For a toy rover that steers by turning its two wheels at different speeds. The tyre has to grip smooth tables and hard floors while the wheel also scrubs sideways.

Datum: the wheel's axis and the middle of its groove.

- Groove: 62 mm in diameter, 8 mm wide, between flanges of 66 mm.
- The axle runs 34 mm above the floor. Distance is counted in motor steps, so the rolling radius should be the same all the way round.
- Load: up to 1.5 N in use, and a child's hand on top. Drive: 45 mN·m at peak.
- It must not creep in the groove or come off, and the flanges must not touch the floor.
- It is fitted once, at the factory, with nothing that needs time to set.
- Dry rooms, dust, skin contact.
- 40,000 a year.

Grip and a quick fit both call for something elastic, so the tyre is moulded in TPE, which needs no vulcanising. Its bore is moulded at 60.8 mm, 2% under the groove's 62 mm. Stretched over the flange, it holds itself by tension, and the 8 mm wide groove keeps it from walking sideways.

The tread is 68 mm across as fitted, 1 mm above the flanges. Its notches are 0.8 mm deep, so even their floor stays 0.2 mm outside the flanges.

The program draws the whole tyre as moulded. A tyre moulded at 68 mm would grow to about 69.2 mm on the wheel and carry the axle 0.6 mm too high. So the tread is moulded at 66.8 mm, which the stretch brings to 68 mm.

There are two rows of 16 blocks, each block as long as the notch beside it, 6.7 mm as fitted. The rows are offset by half a pitch. Where one row has a notch the other has a block, so the wheel always stands on full height and the rolling radius stays even.

The mould parts round the middle of the tread, and each half forms one row. The outer edges are rounded by 0.4 mm.

The part in build123d (millimetres):

```python
"""Tyre."""

from functools import cache
from math import pi
from build123d import *

EDGE_BREAK = 0.4
TYRE_D, TYRE_W, TREAD_BLOCKS, TREAD_DEPTH, TREAD_W, TREAD_R = 68, 8, 16, 0.8, 3.9, 1
SEAT_D = 62
TYRE_STRETCH = 0.02


@cache
def make_tyre():
    """As moulded; on the wheel the bore stretches to SEAT_D and the tread to TYRE_D."""
    bore = SEAT_D * (1 - TYRE_STRETCH)
    tread = bore + (TYRE_D - SEAT_D) * (1 + TYRE_STRETCH / 2)  # the stretch thins the wall by half its own rate
    notch_l = pi * tread / TREAD_BLOCKS / 2
    with BuildPart() as tyre:
        Cylinder(tread / 2, TYRE_W)
        fillet(tyre.edges().filter_by(GeomType.CIRCLE), EDGE_BREAK)
        Hole(bore / 2)
        with BuildPart(mode=Mode.PRIVATE) as notch:
            with BuildSketch(Plane.YZ.offset(tread / 2)):
                RectangleRounded(notch_l, 2 * TREAD_W, TREAD_R)
            extrude(amount=-2 * TREAD_DEPTH)
            Cylinder(tread / 2 - TREAD_DEPTH, 2 * TYRE_W, mode=Mode.SUBTRACT)
        for side, start in ((-1, 0), (1, 180 / TREAD_BLOCKS)):
            with Locations((0, 0, side * TYRE_W / 2)), PolarLocations(0, TREAD_BLOCKS, start):
                add(notch.part, mode=Mode.SUBTRACT)
    return tyre.part


result = make_tyre()
```
